This tube connects the two copper cold stations of a cryopump. Helium and a displacer work inside it; outside is high vacuum. Heights are from its lower end, which rests on a ledge in the first station.

- First station: surrounds the tube up to 10 mm.
- Second station: a closed cap whose inner face is at 88 mm and whose skirt starts at 76 mm. Both stations' sockets are bored to suit the tube.
- Displacer: 19.7 mm diameter. Its seal needs a smooth 20 mm H7 bore and slides between 2 and 25 mm.
- The bore must be true once the stations are attached, with only the lower end open.
- Temperatures: about 75 K below, 15 K above. The second station can remove only about 1.5 W, so little heat may flow up the tube.
- Pressure: 40 bar inside.
- No helium leak into a vacuum below 1×10⁻⁷ mbar.
- 300 a year.

Heat flow asks for a thin wall of a poor conductor, and pressure sets how thin. 304L suits both and can be brazed to copper.

The tube is 22 mm outside with a 20 mm bore. Through its 1 mm wall flows about 5 W/m·K × 66 mm² × 60 K / 66 mm = 0.3 W, a fifth of what the second station removes. A 2 mm wall would pass twice that. At 40 bar the hoop stress is 4 MPa × 10 / 1 = 40 MPa, which annealed 304L bears easily.

Precision drawn tube is faced to 88 mm. Furnace brazing can distort it, so 0.05 mm a side is left in the bore and honed out afterwards.

By then the top is closed and the honing stones can't run through. The last 10 mm are therefore opened to 20.2 mm before brazing, to give the stones somewhere to stop. This relief lies inside the copper skirt, which backs the thinner wall, and far above the seal's path.

The model, in build123d:

```python
"""Second cylinder."""

from build123d import *

STATION1_Z = 296
STATION2_Z = 396
BORE2, CYLINDER2_D, CYLINDER2_SEAT = 20, 22, 6
HONE_RELIEF, HONE_RELIEF_L = 0.2, 10  # the stones run out here, inside the station's skirt
STATION2_T = 18
CYLINDER2_L = STATION2_Z - STATION2_T - STATION1_Z + CYLINDER2_SEAT


def boss(d, z0, z1, at=((0, 0),), plane=Plane.XY, mode=Mode.ADD):
    with BuildSketch(plane.offset(z0)) as sketch:
        with Locations(*at):
            Circle(d / 2)
    extrude(sketch.sketch, z1 - z0, mode=mode)


def hole(d, z0, z1, at=((0, 0),), plane=Plane.XY):
    boss(d, z0, z1, at, plane, Mode.SUBTRACT)


def tube(d, bore, length):
    with BuildPart() as part:
        boss(d, 0, length)
        hole(bore, 0, length)
    return part.part


d = CYLINDER2_D
bore = BORE2
length = CYLINDER2_L

with BuildPart() as part:
    add(tube(d, bore, length))
    hole(bore + HONE_RELIEF, length - HONE_RELIEF_L, length)

result = part.part
```
